Between the two jaws of a power vise, the wedge that drives them must be shielded from chips and coolant. The same part clamps down the middle of two guide plates. Datum: the floor of the cross slot in those plates; x along the jaws' travel, y across, from the vise's centre.
- Cross slot 29.5 wide in x; plates' outer sides at y ±31, inner edges at ±12.5
- M6 threads in the body at (±8.5, ±22.5), starting 4.5 below the datum; up to 7.5 kN each, by estimate
- The wedge rises to 0.5 below the datum
- Jaw lips pass over at 6.8 above it. Their inner ends move between x 11.5 and 4.5, and their necks come in to x 15.5, or 15.2 at the datum, where an R4 root begins to round inward
- Two wiper strips, 25 long, 2 wide, backed 2.1 below the lips, must touch them at all positions
- Yearly need: 300

This part clamps and shields but does not guide, so blackened C45 is enough, milled from flat bar.

It is 29.3 mm wide, which leaves 0.2 mm in the slot and about 0.7 mm to the necks of the closed jaws. Its 62 mm length covers both plates, so four M6 screws pull them down through it. At 6.5 mm thick it passes 0.3 mm under the jaw lips.

Ordinary cap heads, 6 mm high, would leave 0.5 mm of steel if sunk. Low heads of 4 mm fit in seats 4.2 mm deep and leave 2.3 mm.

The wiper grooves have little choice of place. The open jaws' lips begin at x 11.5 and the cover ends at 14.65. Centred on 12.7 and 2 mm wide, the grooves run from 11.7 to 13.7, always under a lip. They are 1.8 mm deep and closed at both ends. Chamfered lower edges help the cover slide in from the side under the jaws.

CAD program (CadQuery, mm):

```python
"""Centre cover."""

import cadquery as cq

LEAD_IN = 0.5  # chamfer on outer edges and where pieces go together
CLEARANCE = {5: 5.5, 6: 6.6, 8: 9, 10: 11}  # ISO 273 medium, which clears the fillet under the head
BLOCK_W = 62
CROSS_W = 29.5
LID_T = 6.5
LID_PLAY = 0.2
LID_M = 6
LID_SCREW_X, LID_SCREW_Y, LID_SEAT = 8.5, 22.5, (10.5, 4.2)
LIP_GAP = 0.3  # over the centre cover
WIPER_W = 2
WIPER_SEAT = 2.1  # from the groove's floor to the jaw
LIP_WIPER_X, LIP_WIPER_L = 12.7, 25


def quarters(x, y):
    return [(x, y), (-x, y), (-x, -y), (x, -y)]


LID_SCREWS = quarters(LID_SCREW_X, LID_SCREW_Y)


lid = (
    cq.Workplane("XY")
    .box(CROSS_W - LID_PLAY, BLOCK_W, LID_T, centered=(True, True, False))
    .faces(">Z").edges("|X").chamfer(LEAD_IN)
    .faces("<Z").edges().chamfer(LEAD_IN)
    .faces(">Z").workplane(origin=(0, 0, 0))
    .pushPoints(LID_SCREWS)
    .cboreHole(CLEARANCE[LID_M], *LID_SEAT)
    .faces(">Z").workplane(offset=LIP_GAP, origin=(0, 0, 0))
    .pushPoints([(LIP_WIPER_X, 0), (-LIP_WIPER_X, 0)])
    .slot2D(LIP_WIPER_L + WIPER_W, WIPER_W, 90)
    .cutBlind(-WIPER_SEAT)
)

result = lid
```
